Two neighbouring AA cells in a toy lie side by side, 15.2 mm apart and pointing opposite ways, and must be joined in series at one end, with up to 1 A flowing. The part sits against the bay's end wall in a slot 0.5 mm thick and 29.1 mm wide at the cells' axes, open on the side where the cells go in. One cell rests on a soldered coil spring, 3.8 mm inside; the other shows its plus nub, at least 1 mm high, and a lip 1.85 mm from the wall stands before its shoulder. A cell put in the wrong way round must make no contact at the plus position. Each toy uses two, so 400,000 a year.

The guard against a reversed cell sets the one critical height. A pip 0.9 mm high on a 0.4 mm plate reaches 1.3 mm from the wall, 0.55 mm short of the lip. A plus nub of 1 mm bridges that gap with 0.45 mm to spare, while the flat end of a reversed cell stops at the lip and touches nothing.

The pip is a cone, 2.5 mm across its top with 45° sides, which a punch can form in thin steel without tearing it. At the other cell, a drawn collar 3.7 mm across centres the spring.

Both are pressed into one plate of DC01, 28.8 × 8 mm. Stamping suits 400,000 a year, and nickel plating keeps the contact faces from rusting. A barb at each end bites 0.1 mm into the slot, so the plate cannot slide out when the cells do.

The model, in CadQuery:

```python
"""Bridge contact."""

import cadquery as cq

CELL_PITCH = 15.2
CONTACT_T, CONTACT_HALF, CONTACT_HIGH, PIP_D, PIP_H, COLLAR_H = 0.4, 6.8, 8, 2.5, 0.9, 0.8
BARB = (0.25, 1.6)
CELL_SPRING_D = 4.8
CELL_SPRING_WIRE = 0.5

COLLAR_BORE = CELL_SPRING_D - 2 * CELL_SPRING_WIRE - CONTACT_T - 0.1
half = CONTACT_HALF + CELL_PITCH / 2
collar = CELL_PITCH / 2
pip = -CELL_PITCH / 2

plate = (
    cq.Workplane("XY")
    .rect(2 * half, CONTACT_HIGH)
    .extrude(CONTACT_T)
    .edges("|Z")
    .fillet(1)
)

# barbs
barbs = (
    cq.Workplane("XY")
    .polyline([
        (half, -BARB[1] / 2),
        (half + BARB[0], 0),
        (half, BARB[1] / 2),
        (-half, BARB[1] / 2),
        (-half - BARB[0], 0),
        (-half, -BARB[1] / 2),
    ])
    .close()
    .extrude(CONTACT_T)
)
plate = plate.union(barbs)

bush = cq.Workplane("XY").center(collar, 0).circle((COLLAR_BORE + CONTACT_T) / 2).extrude(CONTACT_T + COLLAR_H)
bore = cq.Workplane("XY").center(collar, 0).circle(COLLAR_BORE / 2).extrude(CONTACT_T + COLLAR_H)
plate = plate.union(bush).cut(bore)

# the pip's sides slope at 45 degrees
dimple = cq.Workplane(obj=cq.Solid.makeCone(PIP_D / 2 + PIP_H, PIP_D / 2, PIP_H, pnt=cq.Vector(pip, 0, 0)))
plate = plate.union(dimple.translate((0, 0, CONTACT_T))).cut(dimple)

result = plate
```
